Two air tubes, 8 mm outside, feed a motor on a carriage from a mast that slides past it by 500 mm. They must roll in a hanging loop, of radius 27, and never touch mast or rollers. We need something to guide the loop and hold its fixed ends. Ten a year.

Datum: slew axis and deck, x forward, z up. The moving ends hang from above at x = 70, y = 6 and 28. At their lowest their stems end at z = 204, under a plate on the mast that reaches to x = 81. The fixed ends are bulkhead unions, M14, with stems 16 long and nuts of 17 flats. The carriage offers a flat face at y = 39, looking toward +y, with M5 threads at x = 44, z = 82, 110 and 138. Its front edge is at x = 53. A disc lies below, with its top at z = 28; under z = 48 stay within 147 of the axis. Load: the tubes' own pull. Spray gets in everywhere. All this stands over a tank whose vapour can be explosive, and the disc is open to it.

The shape is a deep trough with a round bottom, a shelf and an ear. Printed in nylon powder it is one piece and needs no mould. Plain PA12 insulates, and what rolls in the trough could charge it. Each flank has some 205 cm², and beside such vapour (zone 1, IIB) 100 is the most. So the powder is a static-dissipative nylon, under 10⁹ ohm over its surface, and one of the ear's screws is bonded to earth.

Bare tubes would not stay in the trough. Above z = 178 nothing holds the loop on the mast's side, for a higher wall would meet the plate on the mast. A polyurethane tube bent to 27 pushes back with over 0.1 Nm, and the loop's weight gives about 0.001. So it would spring open toward the mast, and on the way down it could miss the trough and land on the rollers. Both tubes therefore lie in a static-dissipative cable chain that cannot bend backward, at most 15 high and 40 wide. Its radius is 28, a stock size that keeps the tubes from bending tighter than 27. With its ends held upright and 2 × 28 apart, it can only hang as two straight legs and a half circle. That keeps it 9.5 in front of the carriage.

The fixed legs stand 2 × 28 in front of the moving ones, at x = 126. The trough is 80 wide inside, which leaves 4.5 behind and before the chain, and 44 across, which leaves 2 at each of its edges. With walls of 2.5 it starts at x = 55.5, clear of the carriage.

A feed of 500 moves the loop by 250. Its lowest centre is at z = 73, so the trough's bottom comes to 30.5, just above the disc. The highest is 323. The chain's end link, at most 30 long, and the 16 mm stem put the shelf's top at 369. The shelf is 5 thick, with two holes of 14.5. Below the stems a pad on the front wall, 4.5 thick, meets the end link, which is screwed to it. The screw holes are drilled on assembly, to match the link's own.

Above z = 178 the side toward the mast is cut away, so the moving legs enter freely. The ear, 9 thick, lies on the carriage's face and takes three M5 screws. Under the top one's washer goes the ring terminal of an earth wire, 2.5 mm², which the carriage's designer is asked to lead to the tank's earth. A hole of 8 drains the bottom.

The chain's moving end needs a hold too. The mast's designer is asked for an angle of 2 mm stainless sheet, 40 wide, clamped under the nuts of the moving unions. Its leg goes down in front of the other end link and holds it upright below the stems, with its middle at x = 70. The angle must stay within x = 90, to pass the shelf.

CAD program (CadQuery, mm):

```python
"""Tube guide. A trough in front of the carriage, in which the feed motor's tubes roll in a cable chain. Its shelf holds their fixed ends.
Printed in static-dissipative nylon, and bonded to earth by one of the ear's screws.
Origin on the slew axis, at the deck."""

import cadquery as cq

CLEAR = {3: 3.4, 4: 4.5, 5: 5.5, 6: 6.6, 8: 9, 10: 11, 16: 17.5}
FEED_UP, FEED_DOWN = 230, 270  # how far the mast slides up and down
CHEEK_Y = 33
CHEEK_BLEND = 20
PLATE_T = 6
PLATE_R = 8
PLATE_Y = CHEEK_Y + PLATE_T
UNION_HOLE = 14.5
UNION_PITCH = 22
LOOP_X, LOOP_R, LOOP_LOW, LOOP_SPARE = 70, 28, 73, 30  # the moving leg; the chain's radius and its lowest centre; the fixed leg's least length, for the chain's end link
CHAIN_H = 15
GUIDE_WALL, GUIDE_ROOM, GUIDE_MOUTH, GUIDE_SLOPE, GUIDE_SHELF, GUIDE_DRAIN = 2.5, 12, 178, (86, 104), 5, 8
UNION_STEM = 16
LOOP_LANES = [PLATE_Y - UNION_PITCH / 2 - k * UNION_PITCH for k in (1, 0)]
GUIDE_Y, GUIDE_TOP = sum(LOOP_LANES) / 2, LOOP_LOW + (FEED_UP + FEED_DOWN) / 2 + LOOP_SPARE + UNION_STEM
GUIDE_EAR, GUIDE_EAR_T, GUIDE_SCREWS = ((34, 74), (90, 146)), 9, [(44, z) for z in (82, 110, 138)]
GUIDE_UNIONS = [(LOOP_X + 2 * LOOP_R, y) for y in LOOP_LANES]

middle, room, half = LOOP_X + LOOP_R, LOOP_R + GUIDE_ROOM, PLATE_Y - GUIDE_Y
outer, side = room + GUIDE_WALL, cq.Workplane("XZ", origin=(0, GUIDE_Y, 0))
(ear_x0, ear_z0), (ear_x1, ear_z1) = GUIDE_EAR

flank = (
    side.moveTo(middle - outer, LOOP_LOW)
    .threePointArc((middle, LOOP_LOW - outer), (middle + outer, LOOP_LOW))
    .lineTo(middle + outer, GUIDE_TOP)
    .lineTo(GUIDE_SLOPE[1], GUIDE_TOP)
    .lineTo(GUIDE_SLOPE[0], GUIDE_MOUTH)
    .lineTo(middle - outer, GUIDE_MOUTH)
    .close()
    .extrude(half + GUIDE_WALL, both=True)
    .edges(cq.selectors.NearestToPointSelector((GUIDE_SLOPE[0], GUIDE_Y, GUIDE_MOUTH)))
    .fillet(CHEEK_BLEND)
)
trough = (
    cq.Workplane("XZ", origin=(0, GUIDE_Y, 0))
    .moveTo(middle - room, LOOP_LOW)
    .threePointArc((middle, LOOP_LOW - room), (middle + room, LOOP_LOW))
    .lineTo(middle + room, GUIDE_TOP - GUIDE_SHELF)
    .lineTo(middle - room, GUIDE_TOP - GUIDE_SHELF)
    .close()
    .extrude(half, both=True)
)

# The pad for the chain's end link, whose screw holes are drilled on assembly
pad_t = GUIDE_ROOM - CHAIN_H / 2
pad = (
    cq.Workplane("XY")
    .box(pad_t, 2 * half, LOOP_SPARE, centered=(False, True, False))
    .translate((middle + room - pad_t, GUIDE_Y, GUIDE_TOP - UNION_STEM - LOOP_SPARE))
)

ear = (
    cq.Workplane("XZ", origin=(0, PLATE_Y, 0))
    .moveTo((ear_x0 + ear_x1) / 2, (ear_z0 + ear_z1) / 2)
    .rect(ear_x1 - ear_x0, ear_z1 - ear_z0)
    .extrude(-GUIDE_EAR_T)
    .edges("|Y")
    .fillet(PLATE_R)
)
screws = (
    cq.Workplane("XZ", origin=(0, PLATE_Y, 0))
    .pushPoints(GUIDE_SCREWS)
    .circle(CLEAR[5] / 2)
    .extrude(-GUIDE_EAR_T)
)
unions = (
    cq.Workplane("XY", origin=(0, 0, GUIDE_TOP))
    .pushPoints(GUIDE_UNIONS)
    .circle(UNION_HOLE / 2)
    .extrude(-GUIDE_SHELF)
)
drain = cq.Workplane("XY", origin=(middle, GUIDE_Y, LOOP_LOW)).circle(GUIDE_DRAIN / 2).extrude(-outer)

result = flank.cut(trough).union(pad).union(ear).cut(screws).cut(unions).cut(drain)
```
